A toy gear motor needs an outer bearing for its output axle, and the bearing shares its place with a plug connection. Heights are from the inboard face of your part.

It goes from inboard into a round seat of 14.6 mm diameter, 3.8 mm deep. The 4 mm steel axle runs through the middle at up to 333 rpm. From outboard, a hollow plug comes in round the axle: its bore is 8.8 mm, its end stops 1.3 mm above your datum, and its two sprung beads spread to 12.2 mm diameter just under the seat's end. They must stay free to move. Six fixed keys round the plug, 12.35 mm across, reach down to 1.7 mm above your datum; they need room too, but a close fit there steadies the plug. On the inboard side a gear hub of 7 mm diameter turns 0.2 mm away and may touch.

If a child pushes the bare axle sideways at its tip with 70 N, about 200 N arrives here. There is some grease. Quantity: 80,000 a year.

The axle needs a bearing inside the hollow plug, while the plug's beads need space outside it. A cup with a sleeve standing in its middle does both. The rim is pressed into the seat with about 0.02 mm of interference on the radius. Its bore, 12.5 mm at the floor and 12.56 mm at the top, leaves the beads free, and steadies the keys with about 0.09 mm of play all round.

The sleeve is 4.5 mm high from the datum and at most 6.7 mm across, so the plug's 8.8 mm bore passes over it with 1 mm all round. The floor is 1.1 mm thick and ends 0.2 mm short of the plug.

The bore is 4.08 mm. The 200 N on 4 mm of diameter and about 4.2 mm of bearing length is 12 MPa, which PA6 bears for a moment, and it runs well on steel with little grease. The flat underside is the thrust face for the gear. The gate is on that floor too, but further out than the hub, so its mark cannot rub. A small chamfer leads the axle in.

The part in OpenSCAD (millimetres):

```openscad
// Axle bush. A cup that is pressed into its seat from inboard; its sleeve carries the axle, inside the hollow plug.

$fn = 96;

LEAD = 0.3;
EYE_THICK = 7;
LIP = 3.2;
CUP_R = 7.3;
CUP_BORE_R = 6.25;
CUP_FLOOR = 1.1;
CUP_HEIGHT = EYE_THICK - LIP;
BEARING_PLAY = 0.04;
BUSH_LENGTH = 4.5;
AXLE_D = 4;

bore = AXLE_D / 2 + BEARING_PLAY;

function unit(v) = v / norm(v);

// The points of an arc that rounds the corner at here.
function arc(before, here, after, radius, steps = 16) =
    let (
        back = unit(before - here),
        on = unit(after - here),
        half = acos(back * on) / 2,
        centre = here + unit(back + on) * radius / sin(half),
        start = here + back * radius / tan(half) - centre,
        from = atan2(start.y, start.x),
        turn = sign(back.y * on.x - back.x * on.y) * (180 - 2 * half)
    )
    [for (i = [0 : steps])
        let (a = from + turn * i / steps)
        centre + radius * [cos(a), sin(a)]];

// A closed outline through [u, v] or [u, v, corner radius].
function outline(points) =
    let (n = len(points))
    [for (i = [0 : n - 1])
        let (
            before = points[(i + n - 1) % n],
            here = points[i],
            after = points[(i + 1) % n]
        )
        each len(here) == 3
            ? arc([before.x, before.y], [here.x, here.y], [after.x, after.y], here[2])
            : [here]];

module turned(points) {
    rotate_extrude() polygon(outline(points));
}

turned([
    [bore, LEAD],
    [bore + LEAD, 0],
    [CUP_R + 0.04, 0],
    [CUP_R, CUP_HEIGHT - 0.3],
    [CUP_R - 0.2, CUP_HEIGHT],
    [CUP_BORE_R + 0.03, CUP_HEIGHT],
    [CUP_BORE_R, CUP_FLOOR],
    [bore + 1.3, CUP_FLOOR, 0.4],
    [bore + 1.2, BUSH_LENGTH, 0.3],
    [bore, BUSH_LENGTH]
]);
```
